The left side of a low vehicle's lift-off body, with both 45° corners. x runs forward from the wheel axle, z up from the floor.

- Body: 960 × 700 mm, corners cut by 53 mm; wall from z 39 to the top sheet at 248.
- Wheel hub: a 48 mm neck passes through at z 62.5 and moves 15 mm up and down. The body is lowered over it. The 125 mm tyre turns 8 mm behind the wall.
- Sensor gap: open forward of x 362, z 177 to 233.
- Lamp window: 252 × 51 mm, round-ended, at (−215, 201); M3 screws 274 mm apart.
- Hatch: 264 × 160 mm at (222, 150), M4 screws at 248 × 120 mm. Behind it is a 170 × 110 mm board at (214, 140).
- Speaker at (−220, 120), M4 on a 56 mm square.
- Switch shank, 16 mm, at (−292, 90). It goes in with its knob from outside, once the body is down, and comes out before the body is lifted.
- Bumper at z 53: M3 at x ±108, ±258, ±408; 3 mm leads at x ±82.
- 300 a year.

One 2 mm DC01 sheet makes the side and both corners. Folding the corners saves two upright weld seams on visible edges, and the laser cuts every opening without tools.

The wheel arch decides the lower edge. The neck's radius plus its travel is 24 + 15 = 39 mm, so the arch has a 40 mm radius. It is open at the bottom, so that the body can come down over the hub. At the top it closes at its 40 mm radius, which the neck clears by 1 mm at the end of its travel. Nothing passes through the sheet above that, and the tyre behind it comes up to z 140: through a 20 mm slot running on up to z 147, a finger would reach the turning tyre and could be drawn in behind the sheet. Outside the wall the hub widens to 78 mm, and at ride height it covers the round of the arch to within 1 mm. As the wheel drops, a gap opens above the hub, 1 + 15 = 16 mm at the lower stop. A finger can still reach the turning wheel there, so the drive must be off before the vehicle is jacked up.

The hatch's opening is 232 × 136 mm, which exposes the whole board and leaves a rim for the cover. The cover ends 8 mm short of the sensor gap. Bumper and hatch screws get holes for clinch nuts, because a 2 mm sheet is too thin for good threads and its back is hard to reach later. Nineteen 4.5 mm holes let the speaker sound through; a 26 mm hole clears the switch shank.

The part in FreeCAD (millimetres):

```python
"""Left wall. With the hatch's opening, the speaker, the isolator's knob and the bumpers' leads"""

import math
import FreeCAD as App
import Part
from FreeCAD import Vector

SKIN = 2
CLEAR = {2.5: 2.9, 3: 3.4, 4: 4.5, 5: 5.5, 6: 6.6, 8: 9}
CLINCH = {3: (4.2, 6.3, 1.5), 4: (5.4, 7.9, 2)}
LENGTH, WIDTH, HEIGHT, CORNER = 960, 700, 250, 53
END, SIDE, WALL_TOP = LENGTH / 2, WIDTH / 2, HEIGHT - SKIN
CLEARANCE = 39
GAP_X = 362
SHELF_Z = 177
BROW_Z = 233
ARCH_D = 80  # closes just above the hub's neck, to keep fingers off the tyre
WINDOW_X, WINDOW_Z, WINDOW, WINDOW_SCREWS = -215, 201, (252, 51), 274
SPEAKER_AT, SPEAKER_SCREWS, GRILLE_PITCH = (-220, 120), 56, 10
ISOLATOR_AT, ISOLATOR_HOLE = (-292, 90), 26  # it stands on the frame; only its knob passes the left wall
HATCH_AT = (222, 150)
HATCH_OPENING = (232, 136)
HATCH_SCREWS = (248, 120)
BUMPER_Z = 53
RIBBON_LEAD_X = 82
SIDE_RAIL_X = 258
SIDE_RAIL_SCREWS = (-150, 0, 150)
BUMPER_LEAD_HOLE = 5.5
WHEEL_D = 125
AXLE_Z = WHEEL_D / 2

# Cutters start 1 mm outside the wall and end 1 mm inside it
CUT_Y, CUT_DEPTH = SIDE + 1, SKIN + 2


def grid(pitch, x=0, y=0):
    """The corners of a rectangle (or of a square of that side) about x, y."""
    a, b = pitch if isinstance(pitch, tuple) else (pitch, pitch)
    return [(x + i * a / 2, y + j * b / 2) for i in (-1, 1) for j in (-1, 1)]


def circle(pcd, count, start=0, x=0, y=0):
    turns = [math.radians(start + 360 * k / count) for k in range(count)]
    return [(x + pcd / 2 * math.cos(t), y + pcd / 2 * math.sin(t)) for t in turns]


def holes(places, d):
    return [Part.makeCylinder(d / 2, CUT_DEPTH, Vector(x, CUT_Y, z), Vector(0, -1, 0)) for x, z in places]


def round_topped(points, arcs):
    """A cutter through the wall, with a closed outline of x, z points; arcs gives the middle of each side that is an arc."""
    at = [Vector(x, CUT_Y, z) for x, z in points]
    edges = []
    for k, start in enumerate(at):
        end = at[(k + 1) % len(at)]
        if k in arcs:
            x, z = arcs[k]
            edges.append(Part.Arc(start, Vector(x, CUT_Y, z), end).toShape())
        else:
            edges.append(Part.LineSegment(start, end).toShape())
    return Part.Face(Part.Wire(edges)).extrude(Vector(0, -CUT_DEPTH, 0))


# The folded sheet, with both corners at 45 degrees
flat = END - CORNER
inner_flat = flat - SKIN * math.tan(math.radians(22.5))
step = SKIN / math.sqrt(2)
section = [
    (END, SIDE - CORNER), (flat, SIDE), (-flat, SIDE), (-END, SIDE - CORNER),
    (-END + step, SIDE - CORNER - step), (-inner_flat, SIDE - SKIN),
    (inner_flat, SIDE - SKIN), (END - step, SIDE - CORNER - step),
]
outline = Part.makePolygon([Vector(x, y, CLEARANCE) for x, y in section + section[:1]])
wall = Part.Face(outline).extrude(Vector(0, 0, WALL_TOP - CLEARANCE))
for y, radius in ((SIDE, 2 * SKIN), (SIDE - SKIN, SKIN)):
    bends = [e for e in wall.Edges if e.BoundBox.ZLength > 1 and abs(e.CenterOfMass.y - y) < 0.01]
    wall = wall.makeFillet(radius, bends)

# Lidar gap
gap = Part.makeBox(LENGTH, LENGTH, BROW_Z - SHELF_Z, Vector(GAP_X, -LENGTH / 2, SHELF_Z))

# Arch and window
r = ARCH_D / 2
arch = round_topped([(-r, 0), (-r, AXLE_Z), (r, AXLE_Z), (r, 0)], {1: (0, AXLE_Z + r)})

r = WINDOW[1] / 2
left, right = WINDOW_X - WINDOW[0] / 2, WINDOW_X + WINDOW[0] / 2
window = round_topped(
    [(left + r, WINDOW_Z - r), (right - r, WINDOW_Z - r), (right - r, WINDOW_Z + r), (left + r, WINDOW_Z + r)],
    {1: (right, WINDOW_Z), 3: (left, WINDOW_Z)},
)

# Hatch
hatch = Part.makeBox(
    HATCH_OPENING[0], CUT_DEPTH, HATCH_OPENING[1],
    Vector(HATCH_AT[0] - HATCH_OPENING[0] / 2, CUT_Y - CUT_DEPTH, HATCH_AT[1] - HATCH_OPENING[1] / 2),
)
hatch = hatch.makeFillet(3, [e for e in hatch.Edges if e.BoundBox.YLength > 1 and e.BoundBox.XLength < 1])

cutters = [gap, arch, window, hatch]
cutters += holes([(WINDOW_X + x, WINDOW_Z) for x in (-WINDOW_SCREWS / 2, WINDOW_SCREWS / 2)], CLEAR[3])
cutters += holes([(rail + x, BUMPER_Z) for rail in (-SIDE_RAIL_X, SIDE_RAIL_X) for x in SIDE_RAIL_SCREWS], CLINCH[3][0])
cutters += holes(grid(HATCH_SCREWS, *HATCH_AT), CLINCH[4][0])

grille = [SPEAKER_AT, *circle(2 * GRILLE_PITCH, 6, 0, *SPEAKER_AT), *circle(4 * GRILLE_PITCH, 12, 0, *SPEAKER_AT)]
cutters += holes(grille + grid(SPEAKER_SCREWS, *SPEAKER_AT), CLEAR[4])
cutters += holes([(end * RIBBON_LEAD_X, BUMPER_Z) for end in (1, -1)], BUMPER_LEAD_HOLE)
cutters += holes([ISOLATOR_AT], ISOLATOR_HOLE)

result = wall.cut(cutters)
Part.show(result)
```
